Please design the front beam of our toy engine. It closes the front under the boiler, carries buffers and towing loop, and continues on each side as a running plate that slopes down and away from the boiler.

Heights are from the table, widths from the middle plane. The beam's back meets the ends of two upright 0.3 mm skirts, outer faces 12.4 out, lower edges 28.5 up. The boiler is 32 mm across, axis 47 up; from 39.7 up it runs on past the skirts, so stay outside it. The buffers have 2.9 mm spigots, 15.5 out and 33 up. The loop's 1.5 mm wires pass through 7 out and 30 up, rising 18° forward, and are bent outward behind. Towing pulls 5 N. On the left, 19 out and 35 up, a brake lever swings to 13.6 mm behind the front face. It's painted with the body; 8,000 a year.

Beam and running plates are one piece of 0.4 mm tinplate from a progressive die. The wings fold back from the beam's sloping ends, which saves two joints and stiffens those ends.

Each wing starts at the boiler's flank, 14.3 mm out and 39.7 up, and falls at 51° for 16.5 mm. It reaches 12.8 mm behind the front face, so the brake lever clears it by 0.8 mm. The face between is 8.6 mm high, with its lower edge 26.9 mm up, so it covers the skirt ends where it is soldered.

The buffer holes are 3 mm. The loop's slots are 2.6 × 1.8 mm and set 0.3 mm outward, to give room for the wire's bend and its slope. If the loop is pulled at one corner, one wire takes all 5 N, 5.2 mm from the skirt; across a slot that bends the sheet to about 110 MPa.

CAD program (FreeCAD, mm):

```python
"""Beam. x = 0 is its front face."""

import math
import FreeCAD as App
import Part
from FreeCAD import Vector

THICK_TIN = 0.4
TIN_BEND = 0.4
BOILER_R = 16
BOILER_Z = 47
SKIRT_Y = 12.4
WING_L, WING_W, WING_SLOPE, WING_ROOT = 12, 16.5, 51, 27  # the root lies so many degrees below the boiler's axis
BUFFER_Y = 15.5
BUFFER_Z = 33
BEAM_TOP = 35.5
SPIGOT_D = 3
LOOP_Y = 7
LOOP_Z = 30
LOOP_SLOT = (2.6, 1.8)
LOOP_SLOT_OUT = 0.3


def around(r, angle, about=(0, 0)):
    return about[0] + r * math.cos(math.radians(angle)), about[1] + r * math.sin(math.radians(angle))


WING_TOP = around(BOILER_R, -WING_ROOT, (0, BOILER_Z))
WING_FOOT = around(WING_W, -WING_SLOPE, WING_TOP)
BEND_OUTER = TIN_BEND + THICK_TIN
BEND_CENTRE = (-BEND_OUTER, 0)


def beam_corners():
    """The left half of the beam's face from its lower corner upward, as (y, z)."""
    return [WING_FOOT, WING_TOP, (SKIRT_Y + THICK_TIN, BEAM_TOP)]


def on_slope(x, inward):
    """A point of the wing's section, which stands square to the slope at the wing's top."""
    return Vector(x, *around(inward, -WING_SLOPE - 90, WING_TOP))


def slot(y, z):
    """A slot through the beam's face, lying along y."""
    length, width = LOOP_SLOT
    r = width / 2
    h = length / 2 - r
    wire = Part.Wire([
        Part.LineSegment(Vector(0, y - h, z - r), Vector(0, y + h, z - r)).toShape(),
        Part.Arc(Vector(0, y + h, z - r), Vector(0, y + h + r, z), Vector(0, y + h, z + r)).toShape(),
        Part.LineSegment(Vector(0, y + h, z + r), Vector(0, y - h, z + r)).toShape(),
        Part.Arc(Vector(0, y - h, z + r), Vector(0, y - h - r, z), Vector(0, y - h, z - r)).toShape(),
    ])
    return Part.Face(wire).extrude(Vector(-THICK_TIN, 0, 0))


outer_start = on_slope(0, 0)
outer_mid = on_slope(*around(BEND_OUTER, -45, BEND_CENTRE))
outer_end = on_slope(-BEND_OUTER, -BEND_OUTER)
tip_outer = on_slope(-BEND_OUTER - WING_L, -BEND_OUTER)
tip_inner = on_slope(-BEND_OUTER - WING_L, -TIN_BEND)
inner_start = on_slope(-BEND_OUTER, -TIN_BEND)
inner_mid = on_slope(*around(TIN_BEND, -45, BEND_CENTRE))
inner_end = on_slope(-THICK_TIN, 0)

section = Part.Wire([
    Part.Arc(outer_start, outer_mid, outer_end).toShape(),
    Part.LineSegment(outer_end, tip_outer).toShape(),
    Part.LineSegment(tip_outer, tip_inner).toShape(),
    Part.LineSegment(tip_inner, inner_start).toShape(),
    Part.Arc(inner_start, inner_mid, inner_end).toShape(),
    Part.LineSegment(inner_end, outer_start).toShape(),
])
wing = Part.Face(section).extrude(Vector(0, *around(WING_W, -WING_SLOPE)))

corners = beam_corners() + [(-y, z) for y, z in reversed(beam_corners())]
outline = Part.makePolygon([Vector(0, y, z) for y, z in corners + corners[:1]])
face = Part.Face(outline).extrude(Vector(-THICK_TIN, 0, 0))
for side in (-1, 1):
    face = face.cut(
        Part.makeCylinder(SPIGOT_D / 2, THICK_TIN, Vector(0, side * BUFFER_Y, BUFFER_Z), Vector(-1, 0, 0))
    )
    face = face.cut(slot(side * (LOOP_Y + LOOP_SLOT_OUT), LOOP_Z))

result = face.multiFuse([wing, wing.mirror(Vector(0, 0, 0), Vector(0, 1, 0))]).removeSplitter()
Part.show(result)
```
